At the rear of a micrometer, one piece clamps the thimble onto the spindle's taper and carries the ratchet that limits the measuring force. From the thimble's end face, 10.5 mm across, the spindle's end lies 0.6 mm inside, with an M4 thread 7 mm deep. Outward, a toothed ring, 4.5 mm in bore and 2.2 mm thick, must be fixed square with its back at 3.3 mm. A ratchet knob begins at 3.6 mm and holds a second such ring, whose teeth face the first and reach in to 5.5 mm. That ring's 4.5 mm bore and the knob's own, from 8.1 to 10.1 mm, turn and slide on this piece. Behind the knob's bore a 6.5 N spring is held by a washer at 15 mm and an M2.5 x 5 screw. The ring passes on up to 0.3 N m when the gauge is forced open. It must be tightened with a simple bar, and 20,000 are needed each year.

Everything here sits on one axis, so one turned piece of free-cutting steel 11SMnPb30 does it, with the ring's seat ground and the surfaces outside its fits satin chromed.

The M4 thread reaches 6 mm inward, with a relief 3 mm across and 1.5 mm long next to the flange so that the flange seats fully. The flange, 10 mm across and 3.3 mm thick, presses on the thimble and not on the spindle's end, and so draws the thimble up its taper. A 1.5 mm cross hole through it takes the bar. The stem must be tightened well beyond 0.3 N m, since forcing the gauge open tends to unscrew it.

The ring's back rests on the flange, which holds it square. Its seat is 4.516 mm across, a 0.016 mm press fit, and 1.9 mm long, so it ends short of the teeth. It should hold at least 0.67 N m, an estimate still to be tested.

Beyond it the pivot is 4.44 mm, which leaves the knob 0.06 mm of play. The M2.5 thread in its end leaves a wall of almost 1 mm.

The model, in OpenSCAD:

```openscad
// Ratchet stem.

$fn = 96;

PLAY = 0.03;
PIN_TIGHT = 0.016;
EDGE = 0.3;
RELIEF = 1.5;
SMALL_D = 2.5;
SMALL_PITCH = 0.45;
SMALL_L = 5;
TOMMY_D = 1.5;
STEM_D = 10;
STEM_L = 3.3;
STEM_THREAD = 4;
STEM_THREAD_L = 6;
PIVOT_D = 4.5;
PIVOT_END = 15;
RING_T = 2.2;
RING_SEAT_L = RING_T - EDGE;  // each ring's seat ends short of its teeth, so the other ring's tips turn clear of it
EPS = 0.01;

// One diameter from start to end, with a chamfer at its first and last edge.
function step(d, start, end, first = 0, last = 0) = [
    if (first > 0) [d - 2 * first, start],
    [d, start + first],
    [d, end - last],
    if (last > 0) [d - 2 * last, end]
];

// A blind tapped hole that runs down from mouth, and the drilled hole under it.
function tapped(d, pitch, mouth, depth) =
    let (end = mouth - depth - 2 * pitch)
    [
        [0, end - 0.3 * (d - pitch)],
        each step(d - pitch, end, mouth - depth),
        each step(d, mouth - depth, mouth + EPS)
    ];

RATCHET_STEM = [
    each step(STEM_THREAD, -STEM_THREAD_L, -RELIEF, 0.5),
    each step(STEM_THREAD - 1, -RELIEF, 0),
    each step(STEM_D, 0, STEM_L, EDGE, 0.15),
    each step(PIVOT_D + PIN_TIGHT, STEM_L, STEM_L + RING_SEAT_L),
    each step(PIVOT_D - 2 * PLAY, STEM_L + RING_T, PIVOT_END)
];

// A round piece inside an outline.
module turned(outline) {
    last = outline[len(outline) - 1];
    rotate_extrude()
        polygon([
            if (outline[0][0] > 0) [0, outline[0][1]],
            for (p = outline) [p[0] / 2, p[1]],
            [0, last[1]]
        ]);
}

module tommy_hole() {
    translate([0, 0, STEM_L / 2])
        rotate([90, 0, 0])
            cylinder(d = TOMMY_D, h = 2 * STEM_D, center = true);
}

difference() {
    turned(RATCHET_STEM);
    turned(tapped(SMALL_D, SMALL_PITCH, PIVOT_END, SMALL_L));
    tommy_hole();
}
```
